A 7.3 kg bench shaker for lab tubes stands on four of these, so 8,000 are needed a year.

- Each goes under a flat round pad of the plastic case, 28.7 mm across. The pads are at the corners of a 156×188 mm rectangle.
- A 10 mm hole in the middle of the pad holds a screw head 8 mm across, which stands 0.1 mm out of the pad. The screw must stay reachable and off the bench.
- The machine runs at up to 1,500 rpm. Shaking swings the load on a foot between 3 and 33 N; with a hand leaning on one corner of the machine it can reach 180 N.
- The machine must not wander, nor sway in resonance within its speed range.
- Air enters and a drain ends under the case, whose edge is level with the pads. Keep that edge at least 2.5 mm above the bench.
- Soap and 70% ethanol get on it.

The foot has to grip the bench and yet hardly give, because a soft one would bring the case's sway down into the running speeds. That calls for rubber that is thin and wide. I use a ring of natural rubber, 28 mm across and 3 mm thick. Glued to its pad, so thin a layer can bulge only at its edges, which stiffens it. I estimate the sway above 2,300 rpm, against 1,500 rpm at most; this is still to be tested.

The 10 mm bore continues the hole in the pad. It leaves 1 mm round the screw head, which ends 2.9 mm above the bench and can be reached with the foot in place.

The ring's area is π/4 × (28² − 10²) = 537 mm², so 180 N presses with only 0.34 MPa.

A flat ring needs no mould. It is cut from self-adhesive sheet on a steel-rule die, so it needs no screw either.

CAD program (CadQuery, mm):

```python
"""Foot."""

import cadquery as cq

FOOT_D = 28
FOOT_BORE = 10
FOOT_T = 3

result = (
    cq.Workplane("XY")
    .circle(FOOT_D / 2)
    .circle(FOOT_BORE / 2)
    .extrude(FOOT_T)
)
```
